Two angular-contact bearings carry a hollow pinion that turns at 3,055 rpm in grease, and this part keeps their inner rings apart. Take the front ring's rear face as zero. The shaft is 44.9 mm in diameter up to 27 mm, then 40 mm. The front ring has a 45 mm bore and is about 52 mm across its shoulder; the rear ring has a 40 mm bore and a 47 mm shoulder, and stands at 32 mm when the pair has no play. To preload the pair, the inner rings must come 0.005 mm closer than that measured distance. A nut clamps rings and part with about 5 kN. The housing around them is bored 63 mm up to 27 mm, then 57 mm. 1,500 a year are needed.

The length is what matters: 31.995 mm, or 0.005 mm less than each pair measures, so both end faces are ground after turning. Everything else keeps clear of the neighbours.

The shaft steps down from 44.9 to 40 mm, and so does the bore. It is 45.2 mm for the first 28 mm and 40.2 mm beyond. The shaft's step ends at 27 mm, which leaves 1 mm, so the spacer bears on the rings and never on the shaft. Outside it is 51 mm, within the front ring's shoulder, and drops to 47 mm over the last 1.5 mm to match the rear ring.

The smaller end face, inside its chamfers, has about 290 mm², so 5 kN presses it with 17 MPa. Plain C45 carries that without hardening. Turning from tube saves boring out a solid bar.

CAD program (build123d, mm):

```python
"""Pitch pinion spacer."""

import math
from types import SimpleNamespace as Sizes
from build123d import *

LEAD = 0.5  # lead-in chamfer
SEAL_CONE = 20
O_RING_CONE = 30
FIT = 0.04  # half of it is added to a seal sleeve's bore


def stepped(start, *steps, bore=False):
    """Half section (r, z) of steps (diameter, end), with a lead-in on every open corner."""
    way, points = -1 if bore else 1, []
    for k, (d, end) in enumerate(steps):
        before, after = (not 0 <= i < len(steps) or way * (d - steps[i][0]) > 2 * LEAD for i in (k - 1, k + 1))
        points += [(d / 2 - way * LEAD, start), (d / 2, start + LEAD)] if before else [(d / 2, start)]
        points += [(d / 2, end - LEAD), (d / 2 - way * LEAD, end)] if after else [(d / 2, end)]
        start = end
    return points


def coned(points, corner, rise, angle):
    """The half section with a cone, so high and at that angle to the axis, in place of the lead-in at the corner (diameter, z)."""
    r, z = corner[0] / 2, corner[1]
    run = rise / math.tan(math.radians(angle))
    return [(r + (p[0] - r) * rise / LEAD, z + (p[1] - z) * run / LEAD) if math.isclose(math.dist(p[:2], (r, z)), LEAD) else p for p in points]


O_RING_LEAD = {2: 0.7, 2.5: 1}  # by cord, rise of the lead-in cone of a bore that slides over the ring
B7003 = (17, 35, 10)
B7004 = (20, 42, 12)
B7908 = (40, 62, 12)
B7909 = (45, 68, 12)
PRELOAD = 0.005
INNER_SEAL = (22, 32, 7)
CROSS_SEAL = (26, 37, 7)
INPUT_SEAL = (48, 68, 8)
SEAL_LEAD = {22: 1.2, 26: 1.3, 48: 1.75, 80: 2.25}  # DIN 3760, rise of the track's lead-in cone
OUTER_BEARINGS, INNER_BEARINGS, CROSS_BEARINGS = (44, 88), (33, 69), (33, 86)
OUTER_NUT_Z = 115
INNER_NUT_Z = 161
INPUT_SLEEVE_Z, INNER_SLEEVE_Z, INNER_SLEEVE_L = OUTER_BEARINGS[1] + B7908[2], INNER_BEARINGS[1] + B7003[2], 14
INPUT_SLEEVE_O_RING = (37, 2)
INNER_SLEEVE_O_RING = (14, 2)


def bush(outside, inside):
    return Sizes(outside=stepped(0, *outside), inside=stepped(0, *inside, bore=True), grooves=[])


def seal_sleeve(seal, bearing, length, o_ring=None):
    sleeve = bush([(seal[0], length)], [(bearing[0] + FIT / 2, length)])
    sleeve.outside = coned(sleeve.outside, (seal[0], 0), SEAL_LEAD[seal[0]], SEAL_CONE)
    if o_ring:
        sleeve.inside = coned(sleeve.inside, (bearing[0] + FIT / 2, 0), O_RING_LEAD[o_ring[1]], O_RING_CONE)
    return sleeve


PITCH_SEAT_END, ROLL_SEAT_END, CROSS_SEAT_END = OUTER_BEARINGS[0] + B7909[2], INNER_BEARINGS[0] + B7003[2], CROSS_BEARINGS[0] + B7004[2]
PITCH_SPAN, ROLL_SPAN, CROSS_SPAN = OUTER_BEARINGS[1] - PITCH_SEAT_END, INNER_BEARINGS[1] - ROLL_SEAT_END, CROSS_BEARINGS[1] - CROSS_SEAT_END
REAR_SPACER_L = INNER_NUT_Z - INNER_SLEEVE_Z - INNER_SLEEVE_L
SPACERS = {
    "Pitch pinion spacer": bush([(51, PITCH_SPAN - 1.5), (47, PITCH_SPAN - PRELOAD)], [(45.2, PITCH_SPAN - 4), (40.2, PITCH_SPAN - PRELOAD)]),
    "Roll pinion inner spacer": bush([(22, 8), (29, ROLL_SPAN - 8), (22, ROLL_SPAN - PRELOAD)], [(17.2, ROLL_SPAN - PRELOAD)]),  # its collar centres it until the shaft comes
    "Roll pinion outer spacer": bush([(34.8, ROLL_SPAN)], [(30, ROLL_SPAN)]),
    "Roll pinion rear spacer": bush([(23, REAR_SPACER_L)], [(18, REAR_SPACER_L - 20), (17.2, REAR_SPACER_L)]),
    "Cross shaft spacer": seal_sleeve(CROSS_SEAL, B7004, CROSS_SPAN - PRELOAD),
    "Input seal sleeve": seal_sleeve(INPUT_SEAL, B7908, OUTER_NUT_Z - INPUT_SLEEVE_Z, INPUT_SLEEVE_O_RING),
    "Inner seal sleeve": seal_sleeve(INNER_SEAL, B7003, INNER_SLEEVE_L, INNER_SLEEVE_O_RING)}


def outline(corners):
    """A polygon; a third number rounds that corner."""
    with BuildSketch() as sketch:
        Polygon(*[c[:2] for c in corners], align=None)
        for c in corners:
            if len(c) > 2:
                fillet(sketch.vertices().sort_by_distance((*c[:2], 0))[0], c[2])
    face = sketch.face()
    return face if face.normal_at().Z > 0 else -face


sizes = SPACERS["Pitch pinion spacer"]

inside = sizes.inside or [(0, sizes.outside[0][1]), (0, sizes.outside[-1][1])]
with BuildPart() as blank:
    revolve(Plane.XZ * outline([*sizes.outside, *reversed(inside)]), Axis.Z)
    for floor, mouth, start, end in sizes.grooves:
        revolve(Plane.XZ * outline([(floor / 2, start), (mouth / 2, start), (mouth / 2, end), (floor / 2, end)]), Axis.Z, mode=Mode.SUBTRACT)

result = blank.part
```
